Rear wall of a countertop cooker's base. Mains parts are wired on it before the shell goes on. Datum: x from the pan's centre, z from the counter.

- Shell opening: x −168 to 317, z 22 to 169. Above z 155 the shell's sides, 1 mm thick, run on rearward past the wall, which leaves x −167 to 316. M4 nuts at x −157 and 306, z 45 and 135, on side flanges 18 wide; the sides' floor flanges are 22 wide.
- Floor plate under it: M4 screws from below at x −110, 10, 130, 250, 9 mm inside the outer face.
- Two 92 mm exhaust fans inside, at x −98 and 20, z 76, two screws each on an 82.5 square. No finger may enter.
- Pump bay inside: x 150 to 294, z 38 to 166. A hand must reach in; a lid follows.
- Hose unions M8: x 167, 213, 259, z 143.
- Cord gland M20 (118, 42), switch 22 × 30 (128, 118), fuse holder M12 (90, 118), earth stud M4 (88, 70).

Wet wiping. 3,000 yearly.

Almost everything here is a hole, so I cut the panel by laser from 1 mm 304, which stands wet wiping, and bend two flanges.

The foot flange, 18 mm deep, takes four clinch nuts for the screws from below. The panel therefore stands on the floor plate by itself while the mains parts are wired. A 14 mm flange stiffens the top edge, 0.3 mm under the deck. Both flanges end 24 mm short of the sides and so clear the shell's own flanges.

Each fan blows through seven slots, 8 mm wide, too narrow for a finger. Together they open about 3,900 mm², some 58% of a 92 mm circle. Slots wider than 12 mm would pass more air, but also a 12 mm test finger.

The opening to the pumps is 138 × 85 mm, enough for a hand, and lies below the hose unions. Two clinch nuts above it and two below take the lid. The switch's hole has only 0.2 mm of play, since its catches grip the sheet's edge.

The model, in build123d:

```python
"""Rear panel. Flanged at top and foot. It is screwed to the floor plate first, so all mains wiring is done in the open.
y runs back from the base's front; the panel's outer face lies at y = 515."""

import math
from build123d import *

LEFT = -168
RIGHT = 317
DEPTH = 515
LIP = 15
SKIRT = 22
DECK = 170
SHEET = 1
BEND = 1.5
SLIT = 1
UNDER = DECK - SHEET
REAR_INSET = 11
REAR_SCREW_Z = (45, 135)
REAR_SCREWS = [(x, z) for x in (LEFT + REAR_INSET, RIGHT - REAR_INSET) for z in REAR_SCREW_Z]
PANEL_FOOT, PANEL_BROW, PANEL_INSET = 18, 14, 24  # the rear panel's two flanges
PANEL_SCREWS = [(x, DEPTH - 9) for x in (-110, 10, 130, 250)]
FAN_X = (-98, 20)
FAN_Z = 76
FAN_PITCH = 82.5
GLAND_AT, MAINS_SWITCH_AT, FUSE_AT = (118, 42), (128, 118), (90, 118)
SPLASH_Z = (38, 166)
PUMP_X = (176, 222, 268)
PUMP_PORT = (9, 13)
HATCH_X = (153, 291)
HATCH_Z = (SPLASH_Z[0] + SHEET, 124)
HATCH_SCREWS = [(x, z) for x in (199, 245) for z in (HATCH_Z[0] - 7, HATCH_Z[1] + 7)]
INLET_Z = 143
INLET_X, HOSE_X = [[x + side * PUMP_PORT[0] for x in PUMP_X[::-1]] for side in (-1, 1)]
EARTH_REAR = (88, 70)
CLEAR = {3: 3.4, 4: 4.5, 5: 5.5, 6: 6.6, 8: 9}
CLINCH = {3: (4.2, 6.3, 1.5), 4: (5.4, 7.9, 2), 5: (6.4, 8.7, 2), 6: (8.7, 11, 4)}  # shank, body, height
BASE = (Align.CENTER, Align.CENTER, Align.MIN)
CUT = Mode.SUBTRACT
X, Y, Z = Vector(1, 0, 0), Vector(0, 1, 0), Vector(0, 0, 1)


def sin(angle):
    return math.sin(math.radians(angle))


def tan(angle):
    return math.tan(math.radians(angle))


def corner(before, at, after, r):
    """Start, middle and end of the arc that rounds a corner."""
    a, b = (before - at).normalized(), (after - at).normalized()
    half = a.get_angle(b) / 2
    return at + a * (r / tan(half)), at + (a + b).normalized() * (r / sin(half) - r), at + b * (r / tan(half))


def outline(points, plane=Plane.XY):
    """A closed sketch through (u, v) or (u, v, corner radius)."""
    at = [Vector(p[0], p[1]) for p in points]
    corners = [corner(at[k - 1], at[k], at[(k + 1) % len(at)], p[2]) if len(p) > 2 and p[2] else (at[k],) for k, p in enumerate(points)]
    edges = []
    for this, following in zip(corners, corners[1:] + corners[:1]):
        if len(this) == 3:
            edges.append(Edge.make_three_point_arc(*this))
        if (following[0] - this[-1]).length > 1e-6:
            edges.append(Edge.make_line(this[-1], following[0]))
    return plane * Face(Wire(edges))


def strip_sides(points, t):
    """Both faces of a bent strip. The points (u, v, inside radius) lie on one face, the metal to their left."""
    at = [Vector(p[0], p[1]) for p in points]
    normals = [Z.cross((b - a).normalized()) for a, b in zip(at, at[1:])]
    near, far = [], []
    for k, p in enumerate(points):
        a, b = normals[max(k - 1, 0)], normals[min(k, len(normals) - 1)]
        q = at[k] + (a + b) * (t / (1 + a.dot(b)))
        r = p[2] if len(p) > 2 else 0
        radii = (0, 0) if not r else (r + t, r) if a.cross(b).Z > 0 else (r, r + t)
        near.append((p[0], p[1], radii[0]))
        far.append((q.X, q.Y, radii[1]))
    return near, far


def strip(points, t, plane=Plane.XY):
    near, far = strip_sides(points, t)
    return outline(near + far[::-1], plane)


def prism(sketch, way, start, end, mode=Mode.ADD):
    """Extrudes a sketch from start to end along a direction."""
    return extrude(sketch.moved(Location(way * start)), end - start, dir=way, mode=mode)


def rod(d, z0, z1, at=((0, 0),), mode=Mode.ADD, on=Plane.XY, end_d=None):
    """Round bosses or holes from z0 to z1 of a plane; end_d gives them draft."""
    with Locations(*[on.location * Pos(x, y, z0) for x, y in at]):
        if end_d:
            return Cone(d / 2, end_d / 2, z1 - z0, align=BASE, mode=mode)
        return Cylinder(d / 2, z1 - z0, align=BASE, mode=mode)


def slab(xs, ys, zs, mode=Mode.ADD, on=Plane.XY):
    with Locations(on.location * Pos(sum(xs) / 2, sum(ys) / 2, sum(zs) / 2)):
        return Box(abs(xs[1] - xs[0]), abs(ys[1] - ys[0]), abs(zs[1] - zs[0]), mode=mode)


def span(size, middle=0):
    return middle - size / 2, middle + size / 2


def rounded(xs, ys, r, plane=Plane.XY):
    return outline([(xs[0], ys[0], r), (xs[1], ys[0], r), (xs[1], ys[1], r), (xs[0], ys[1], r)], plane)


FRONT_VIEW = Plane.XZ  # u = x, v = z; its own z runs toward -y
SIDE_VIEW = Plane.YZ  # u = y, v = z; its own z runs toward +x


def grille(at, r, plane, t):
    """Slots 8 wide, too narrow for a finger, within a circle."""
    for k in range(-(r // 12), r // 12 + 1):
        half = round(math.sqrt(r * r - (11 * k) ** 2))
        prism(rounded(span(2 * half, at[0]), span(8, at[1] + 11 * k), 4, plane), plane.z_dir, 0, t, CUT)


FAN_SCREWS = [(x + side * FAN_PITCH / 2, FAN_Z + side * FAN_PITCH / 2) for x in FAN_X for side in (-1, 1)]
FAN_SCREW_HOLE = 5.2
INLETS = [(x, INLET_Z) for x in INLET_X]
MAINS_SWITCH = (22, 30)
TURN = BEND + SHEET + 1  # a bend and its relief

face, ear, inner, top = FRONT_VIEW.offset(-DEPTH), DECK - LIP - 0.3, SHEET + 0.3, UNDER - 0.3
left, right = LEFT + PANEL_INSET, RIGHT - PANEL_INSET
with BuildPart() as panel:
    prism(outline([(LEFT, SKIRT), (RIGHT, SKIRT), (RIGHT, ear), (RIGHT - inner, ear), (RIGHT - inner, top), (LEFT + inner, top), (LEFT + inner, ear), (LEFT, ear)],
                  FRONT_VIEW), Y, DEPTH - SHEET, DEPTH)
    for zs in ((SKIRT, SKIRT + TURN), (top - TURN, top)):
        slab((left - SLIT, right + SLIT), zs, (0, SHEET), CUT, face)
    prism(strip([(DEPTH - PANEL_FOOT, SKIRT), (DEPTH, SKIRT, BEND), (DEPTH, SKIRT + TURN)], SHEET, SIDE_VIEW), X, left, right)
    prism(strip([(DEPTH, top - TURN), (DEPTH, top, BEND), (DEPTH - PANEL_BROW, top)], SHEET, SIDE_VIEW), X, left, right)
    rod(CLINCH[4][0], SKIRT, SKIRT + SHEET, PANEL_SCREWS, CUT)
    for x in FAN_X:
        grille((x, FAN_Z), 42, face, SHEET)
    for d, at in ((CLEAR[4], REAR_SCREWS), (FAN_SCREW_HOLE, FAN_SCREWS), (20.4, [GLAND_AT]), (12.3, [FUSE_AT]), (8.3, INLETS), (4, [EARTH_REAR]),
                  (CLINCH[4][0], HATCH_SCREWS)):
        rod(d, 0, SHEET, at, CUT, face)
    slab(span(MAINS_SWITCH[0] + 0.2, MAINS_SWITCH_AT[0]), span(MAINS_SWITCH[1] + 0.2, MAINS_SWITCH_AT[1]), (0, SHEET), CUT, face)
    prism(rounded(HATCH_X, HATCH_Z, 2, FRONT_VIEW), Y, DEPTH - SHEET, DEPTH, CUT)

result = panel.part
```
